Joins the plastic latch unit of a drive tray to the tray's sheet-metal channel. Coordinates start under the middle of the tray's front edge, with y rearwards and z up.

1. Tray: floor top at z = 0.6, inner walls at x = ±16.275. Countersunk M2 x 2 screws come through the walls at y = 2.6, z = 4.15, and through the floor at (±7.5, 7.5).
2. Latch: top seat at z = 7, rear face at y = -1.2. Two M2 screws go down at (±13.5, -4.2). The front edge of this part lies at y = -7 and is the drive's length datum.
3. Light pipes pass rearwards at x = 4.1 to 6.5, z = 2 to 6. Beside them, towards x = 1, the latch's rear face has its gate mark, which must not touch this part.
4. A circuit board lies at z = 3.4 to 5, from y = 2.8, with corners rounded to 3.4 mm at x = ±15.5. A tab on it reaches y = 0.6 between x = 0.5 and 11. Its front standoffs, 3.8 mm across, rise from the tray's floor at (±13, 5.3).

Loads: 20 N up or down at y = -25.1, and a 40 N forward pull. 30,000 a year.

The hard load is the hand at the front: 20 N × 24.4 mm to the web is 488 N·mm. The part is bent from 0.8 mm galvanised DX51D in a progressive die. At the flange's bend, 23.4 mm of width remains, so the average stress there is 488 / (23.4 × 0.8² / 6) = 196 MPa. In 0.6 mm sheet it would be 348 MPa.

A flange takes the latch's screws. Below it a web runs down to a foot on the tray's floor, and an ear at each end turns back along the wall. Feet and ears together hold the web in two directions.

Sheet this thin holds only two turns of M2, so the four threads are in drawn collars 1.2 mm long, for three turns. The board's rounded corners leave no room for longer ones at the ears.

A 6 mm gap through the web and both bends lets the light pipes by and clears the latch's gate mark. The ears stand 0.1 mm off the walls, so the bracket drops in.

CAD program (OpenSCAD, mm):

```openscad
// Bracket.

$fn = 96;

HALF = 33.75 / 2;  // E1.S width
TRAY_T = 0.6;
SIDE_Y = 2.6;
SIDE_Z = 4.15;
FOOT_SCREWS = [for (s = [-1, 1]) [s * 7.5, 7.5]];  // two more of the side screws, up through the floor
BRACKET_T = 0.8;
BRACKET_R = 0.65;
COLLAR_TAP = 2;
COLLAR_L = 1.2;  // three turns, all that the board's corner leaves room for
FLANGE_Y = [-7, -2];
FLANGE_TOP = 7.8;
FLANGE_HOLE = 2.2;
FLANGE_Z = FLANGE_TOP - BRACKET_T;
FLANGE_SCREWS = [for (s = [-1, 1]) [s * 13.5, -4.2]];
WEB_HALF = 14.7;
WEB_Y = -1.1;
WEB_GAP = [1, 7];
EAR_END = 4.6;
FOOT_STEP = 2.6;
FOOT_HALF = 10.5;
FOOT_END = 10.5;
GAP_END = 1.6;
FOOT_GAP = [WEB_GAP[0], 3];
EAR_X = HALF - TRAY_T - 0.1;
EAR_Z = [TRAY_T + BRACKET_T + BRACKET_R, FLANGE_Z - BRACKET_R];
EAR_R = 0.8;
LATCH_HALF = 16.7;
FLANGE_R = 0.6;

back = WEB_Y + BRACKET_T;
outer = BRACKET_R + BRACKET_T;
instep = TRAY_T + BRACKET_T;
eps = 0.01;

// A box between three pairs of limits.
module block(x, y, z) {
    translate([x[0], y[0], z[0]])
        cube([x[1] - x[0], y[1] - y[0], z[1] - z[0]]);
}

// Points of an arc about c, from angle a to angle b.
function arc(c, r, a, b, n = $fn / 4) =
    [for (i = [0:n]) let (t = a + (b - a) * i / n) c + r * [cos(t), sin(t)]];

// Extrudes a profile drawn in Y and Z to both sides along X.
module along_x(half) {
    rotate([90, 0, 90])
        linear_extrude(2 * half, center = true)
            children();
}

// A rectangle with its two corners at the low y rounded.
module round_front(half, y, r) {
    hull() {
        for (s = [-1, 1])
            translate([s * (half - r), y[0] + r])
                circle(r);
        translate([-half, y[0] + r])
            square([2 * half, y[1] - y[0] - r]);
    }
}

// Web with an ear at each end
module ears() {
    intersection() {
        linear_extrude(FLANGE_TOP)
            difference() {
                round_front(EAR_X, [WEB_Y, EAR_END + eps], outer);
                round_front(EAR_X - BRACKET_T, [back, EAR_END + 2 * eps], BRACKET_R);
            }
        along_x(EAR_X + eps)
            hull() {
                translate([WEB_Y - eps, EAR_Z[0]])
                    square([eps, EAR_Z[1] - EAR_Z[0]]);
                for (z = [EAR_Z[0] + EAR_R, EAR_Z[1] - EAR_R])
                    translate([EAR_END - EAR_R, z])
                        circle(EAR_R);
            }
    }
}

// Flange, and the foot that is screwed down on the tray's floor
module web() {
    top_bend = [WEB_Y - BRACKET_R, FLANGE_Z - BRACKET_R];
    foot_bend = [back + BRACKET_R, instep + BRACKET_R];
    along_x(WEB_HALF)
        polygon(concat(
            [[FLANGE_Y[1] - eps, FLANGE_Z]],
            arc(top_bend, BRACKET_R, 90, 0),
            arc(foot_bend, outer, 180, 270),
            [[FOOT_STEP, TRAY_T], [FOOT_STEP, instep]],
            arc(foot_bend, BRACKET_R, 270, 180),
            arc(top_bend, outer, 0, 90),
            [[FLANGE_Y[1] - eps, FLANGE_TOP]]
        ));
}

module foot() {
    block([-FOOT_HALF, FOOT_HALF], [FOOT_STEP - eps, FOOT_END], [TRAY_T, instep]);
}

module flange() {
    translate([0, 0, FLANGE_Z])
        linear_extrude(BRACKET_T)
            difference() {
                offset(r = FLANGE_R) offset(delta = -FLANGE_R)
                    translate([-LATCH_HALF, FLANGE_Y[0]])
                        square([2 * LATCH_HALF, FLANGE_Y[1] - FLANGE_Y[0]]);
                for (p = FLANGE_SCREWS)
                    translate(p)
                        circle(d = FLANGE_HOLE);
            }
}

// Drawn and tapped collars in ears and foot
module at_collars() {
    for (s = [-1, 1])
        translate([s * EAR_X, SIDE_Y, SIDE_Z])
            rotate([0, -s * 90, 0])
                children();
    for (p = FOOT_SCREWS)
        translate([p[0], p[1], TRAY_T])
            children();
}

module bracket() {
    difference() {
        union() {
            ears();
            web();
            foot();
            flange();
            at_collars()
                cylinder(h = COLLAR_L, d = COLLAR_TAP + BRACKET_T);
        }
        at_collars()
            translate([0, 0, -eps])
                cylinder(h = COLLAR_L + 2 * eps, d = COLLAR_TAP);

        // Way for the light pipes and the latch's gate mark, through web and bends, and a narrower slot that parts the foot in two
        block(WEB_GAP, [FLANGE_Y[1], GAP_END], [0, FLANGE_TOP + eps]);
        block(FOOT_GAP, [GAP_END - eps, FOOT_END + eps], [0, instep + eps]);
    }
}

bracket();
```
